Three controls on the steel front wall of an amplifier need a dial plate, 2,000 a year. Taking the volume control as centre, a pilot lamp is 40 mm to the left and a toggle switch 40 mm to the right, with threaded bushes of 9.52, 17.46 and 11.9 mm in that order. The plate is seen through a window 140 × 58 mm, centred on the volume control. That control's bush stands 5.3 mm out of the wall and must also take a 0.5 mm toothed washer and a 2.4 mm nut. Its knob has a 24 mm skirt and turns 300°, evenly about the top. The plate can be touched, so it must be earthed through the fixings, and it has to be readable in a dark hall.

The short bush decides the thickness: 5.3 − 0.5 − 2.4 leaves 2.4 mm. A 2 mm aluminium sheet with its field sunk by 0.5 mm puts 1.5 mm under the nut. The control nuts hold the plate, so it needs no screws of its own, and the toothed washer under the volume control's nut bites through the paint to earth it.

At 128 × 51 mm it leaves 6 mm to the window at each side. It sits 2 mm above the line of the controls.

Eleven ticks, 30° apart, cover the 300°. They run from 13 to 19 mm from the centre, so they start just outside the knob's skirt. Ticks and raised rim are bare metal in a black field, for contrast in the dark. The plate is routed from 5052 sheet, which cuts holes and field without a press tool, then tumbled and painted. Only then are the ticks cut, through the paint, with a 1 mm ball-nosed cutter, and the rim rubbed bare on a flat abrasive; painted last, both would be black.

CAD program (CadQuery, mm):

```python
"""Control plate."""

import math

import cadquery as cq

CONTROL_X = 40
PLATE_T, FIELD, PLATE_RIM = 2, 0.5, 2
PLATE, PLATE_R, PLATE_UP = (128, 51), 6, 2
TICKS, SWEEP, TICK_R, TICK_L, TICK_W = 11, 300, 16, 6, 1
POT_HOLE, TOGGLE_HOLE, LAMP_HOLE = 9.8, 12.2, 17.8
CONTROLS = [(-CONTROL_X, LAMP_HOLE), (0, POT_HOLE), (CONTROL_X, TOGGLE_HOLE)]


def rimmed_plate(size, r, up=0):
    """A plate with a sunk field inside a raised rim."""
    plate = (
        cq.Workplane("XY", origin=(0, up, 0))
        .rect(*size)
        .extrude(PLATE_T)
        .edges("|Z")
        .fillet(r)
    )
    field = (
        cq.Workplane("XY", origin=(0, up, PLATE_T - FIELD))
        .rect(*[s - 2 * PLATE_RIM for s in size])
        .extrude(FIELD)
        .edges("|Z")
        .fillet(max(r - PLATE_RIM, 2))
    )
    return plate.cut(field)


end_r = TICK_W / 2
straight = TICK_L / 2 - end_r
diag = end_r * math.sqrt(0.5)
tick = (
    cq.Workplane("XZ")
    .moveTo(-TICK_L / 2, 0)
    .threePointArc((-straight - diag, diag), (-straight, end_r))
    .lineTo(straight, end_r)
    .threePointArc((straight + diag, diag), (TICK_L / 2, 0))
    .close()
    .revolve(360, (0, 0, 0), (1, 0, 0))
)
ticks = (
    cq.Workplane("XY", origin=(0, 0, PLATE_T - FIELD))
    .polarArray(TICK_R, 90 - SWEEP / 2, SWEEP, TICKS)
    .eachpoint(lambda loc: tick.val().moved(loc))
)

result = rimmed_plate(PLATE, PLATE_R, PLATE_UP).cut(ticks)
for x, d in CONTROLS:
    result = result.faces(">Z").workplane(origin=(x, 0, PLATE_T)).hole(d)
```
